- Six transistors on a robot joint's driver board must pass their heat, about 2 W in all, to the aluminium cover above.
- Seen from the joint's axis at x = 0, y = 0, they stand in one row centred at x −5.5, y 18.5. Each is 3.3 × 3.3 mm, 4.8 mm apart.
- With the cover closed, the gap above them is 1.9 mm; heights vary by a tenth or two.
- A cover pillar of 3 mm radius stands at x −22.3, y 22.3.
- It must insulate, press only lightly on the board, and stay on the cover when that is lifted.
- Quantity: 1,500 a year.

One strip over the whole row is quicker to place than six pieces, and soft filled silicone both insulates and follows uneven heights. It is cut from strip on a steel-rule die, which is cheap at this volume.

- The row covers 27.3 × 3.3 mm. The pad is 29 × 4.5 mm, so it still covers every transistor if it is stuck on half a millimetre off.
- It is 2.5 mm thick in a 1.9 mm gap. The 0.6 mm squeeze, 24%, takes up the differences in height.
- The corners are rounded to 1 mm. A square corner would run into the pillar; the round one clears it by about 0.1 mm before the pad is squeezed.
- With a 3 W/m·K grade, 2 W through the six tops drops about 2 × 0.0019/(3 × 65×10⁻⁶) = 19 K.

CAD program (build123d, mm):

```python
"""Thermal pad, centred on its own origin, which lies at x -5.5, y 18.5 from the joint's axis. Its top sticks to the cover."""

from build123d import *

BOARD_CORNER = 1
PAD_L, PAD_W, PAD_T = 29, 4.5, 2.5

with BuildPart() as pad:
    with BuildSketch():
        RectangleRounded(PAD_L, PAD_W, BOARD_CORNER)
    extrude(amount=PAD_T)

result = pad.part
```
